The turning top of a drone's rotor motor joins magnet ring, shaft and rotor hub; 8,000 are needed a year. Heights are from the motor's foot. The steel ring is 121 mm outside and 117 mm inside, and its upper edge is at 37 mm; the magnets in it end at 34 mm. The shaft is 15.01 mm, with a 20 mm head that bears down at 45 mm, and the upper bearing's inner ring, 20.4 mm outside, is at 28 mm. That bearing lies under a circlip in a fixed tower, 32 mm in bore and 32 mm high. The hub sits at 45 mm on a 48 mm circle, with four M4 screws at 9 by 16 mm from the axis. Fixed windings reach 38.5 mm between radii of 45.5 and 54 mm, and blade bolts come down to 44.5 mm from a radius of 33 mm outward. It passes on 300 N of lift and 12 N m, at up to 5,090 rpm, and must let cooling air out.

Cone, ribs, feet and vents come out of one die at this volume, so it is die-cast in A380 with draft, and only its fits and the hub's seat are turned. The seat is cast 0.5 mm high and turned down to 45 mm in one set-up with the bore. Were it left as cast, each 0.1 mm of tilt across its 48 mm would set the tips of the 1,041 mm rotor 2.2 mm apart in height.

A low cone, about 2.5 mm thick, falls from the hub's seat to 44 mm at the 33 mm radius, 0.5 mm under the blade bolts. Ribs below stiffen it and stay 1.5 mm above the windings.

Eighteen feet, 8 mm wide, stand on the magnet ring. The gaps between them, 3 mm high, let the air out. Each foot has a tongue that goes 2.5 mm into the ring, centres it and is glued. At 12 N m the glue carries 205 N on about 350 mm², or 0.6 MPa.

The boss reaches down to the bearing's inner ring and is bored to 14.97 mm, a press fit. Lift pulls the bell up against the shaft's head, so the fit doesn't carry it. Four M4 threads, 10 mm deep, take the hub.

CAD program (build123d, mm):

```python
"""Motor bell."""

import math
from collections import namedtuple
from build123d import *

MOTOR_D = 121
MOTOR_H = 45
STATOR_D, STATOR_H, STATOR_BORE, STATOR_Z = 111, 25, 84, 9  # the fixed stator's outside, height, bore and foot
BEARING_BORE = 15
BEARING_W = 9
BEARING_Z = 3
SPACER_H = 7
SHAFT_D = BEARING_BORE + 0.01
YOKE_Z, YOKE_BORE, VENTS, VENT_H = (9, 37), 117, 18, 3
MAGNET_BORE = STATOR_D + 1  # an air gap of 0.5
HUB_SCREWS = (9, 16)
HUB_D = 48
PIVOT_R = 36
PITCH = {2.5: 0.45, 3: 0.5, 4: 0.7, 5: 0.8, 6: 1.0, 8: 1.25}
DOWN = (0, 0, -1)
SIDES = (1, -1)
Bore = namedtuple("Bore", "at along d depth tap ream blind lead", defaults=(False, False, False, 0))  # tap: True, or a fine pitch; lead: its chamfer


def tan(a):
    return math.tan(math.radians(a))


def facing(point, axis):
    return Plane(origin=point, z_dir=axis).location


def outline(points, radius=0):
    """A polygon; a third number on a point rounds that corner."""
    clockwise = sum(a[0] * b[1] - a[1] * b[0] for a, b in zip(points, [*points[1:], points[0]])) < 0
    with BuildSketch() as sketch:
        Polygon(*[p[:2] for p in (points[::-1] if clockwise else points)], align=None)
        for p in points:
            if r := (p[2] if len(p) > 2 else radius):
                fillet(sketch.vertices().sort_by_distance((p[0], p[1], 0))[0], r)
    return sketch.sketch


def turn(profile, mode=Mode.ADD, at=Location()):
    """Revolves (radius, height) corners about z."""
    with BuildPart() as body:
        revolve(Plane.XZ * outline(profile), Axis.Z)
    add(at * body.part, mode=mode)


def post(point, way, d, length, draft=0, mode=Mode.ADD):
    """A round boss or hole from a point; it narrows by its draft."""
    plane = Plane(origin=point, z_dir=way)
    add(Solid.make_cone(d / 2, d / 2 - length * tan(draft), length, plane) if draft else Solid.make_cylinder(d / 2, length, plane), mode=mode)


def drafted(points, z, height, draft=1, radius=0, mode=Mode.ADD, at=Location()):
    """An outline raised (or sunk, if height is negative) from z, with draft."""
    with BuildPart() as prism:
        extrude(outline(points, radius), abs(height), taper=draft)
        if height < 0:
            mirror(about=Plane.XY, mode=Mode.REPLACE)
    add(at * Pos(0, 0, z) * prism.part, mode=mode)


def rectangle(x, y):
    return [(x[0], y[0]), (x[1], y[0]), (x[1], y[1]), (x[0], y[1])]


def pitch_of(hole):
    return PITCH[hole.d] if hole.tap is True else hole.tap


def drill_depth(hole):
    """A blind tapped hole is drilled three pitches deeper than its thread."""
    return hole.depth + 3 * pitch_of(hole) * hole.blind


def drill(holes):
    cuts = []
    for hole in holes:
        r, core, depth = hole.d / 2, (hole.d - pitch_of(hole)) / 2, drill_depth(hole)
        mouth = [(r + hole.lead, 0), (r, hole.lead)] if hole.lead else [(r, 0)]
        end = [(core, hole.depth), (core, depth), (0, depth + core / tan(59))] if hole.blind else [(0, hole.depth)]
        with BuildPart() as cut:
            turn([(0, 0), *mouth, (r, hole.depth), *end], at=facing(hole.at, hole.along))
        cuts.append(cut.part)
    if cuts:
        add(cuts, mode=Mode.SUBTRACT)


STATOR_TOP, CIRCLIP_Z = STATOR_Z + STATOR_H, BEARING_Z + 2 * BEARING_W + SPACER_H
BELL_RIM = YOKE_Z[1] + VENT_H
BELL_KNEE_R, BELL_KNEE_Z = PIVOT_R - 3, MOTOR_H - 1  # the cone falls clear of the blade bolts' tips
BELL_SKIN = [(MOTOR_D / 2, BELL_RIM), (MOTOR_D / 2 - 0.2, BELL_RIM + 3, 1.5), (BELL_KNEE_R, BELL_KNEE_Z), (HUB_D / 2, MOTOR_H)]
HUB_BOLTS = [(s * HUB_SCREWS[0], t * HUB_SCREWS[1]) for s in SIDES for t in SIDES]
BELL_HOLES = [Bore((x, y, MOTOR_H), DOWN, 4, 10, tap=True) for x, y in HUB_BOLTS]
BELL_BORE, TONGUE_D, TONGUE_Z = SHAFT_D - 0.04, YOKE_BORE - 0.06, STATOR_TOP + 0.5
SEAT_STOCK = 0.5  # cast onto the hub's seat, to be turned off


def bell_casting():
    """A low cone on feet; the gaps between the feet are the motor's vents."""
    with BuildPart() as bell:
        turn([*BELL_SKIN, (HUB_D / 2 - 0.1, MOTOR_H + SEAT_STOCK), (6.8, MOTOR_H + SEAT_STOCK), (7.2, CIRCLIP_Z - 0.4), (9.9, CIRCLIP_Z - 0.4), (10.3, MOTOR_H - 2.5, 1.5), (HUB_D / 2, MOTOR_H - 2.5),
              (BELL_KNEE_R, BELL_KNEE_Z - 2.5), (55, BELL_RIM + 1), (55.3, BELL_RIM)])
        with PolarLocations(0, VENTS):
            drafted(rectangle((MAGNET_BORE / 2, MOTOR_D / 2 - 0.3), (-4, 4)), BELL_RIM, TONGUE_Z - BELL_RIM, 2)
        with PolarLocations(0, 6, 30):  # ribs
            drafted(rectangle((9, 56), (-1.3, 1.3)), BELL_RIM + 3, -3, 3)
            drafted(rectangle((9.3, STATOR_BORE / 2), (-1.45, 1.45)), MOTOR_H - 2, -7, 3)
        with Locations(HUB_BOLTS):
            post((0, 0, MOTOR_H - 1), DOWN, 7, 9, 2)
    return bell.part


with BuildPart() as bell:
    add(bell_casting())
    turn(rectangle((TONGUE_D / 2, MOTOR_D), (TONGUE_Z - 1, YOKE_Z[1])), Mode.SUBTRACT)
    turn([(0, CIRCLIP_Z - 1), (12, CIRCLIP_Z - 1), (12, CIRCLIP_Z), (BELL_BORE / 2, CIRCLIP_Z), (BELL_BORE / 2, MOTOR_H),
          (HUB_D / 2 + 1, MOTOR_H), (HUB_D / 2 + 1, MOTOR_H + 1), (0, MOTOR_H + 1)], Mode.SUBTRACT)  # bore and hub's seat in one set-up
    drill(BELL_HOLES)

result = bell.part
```
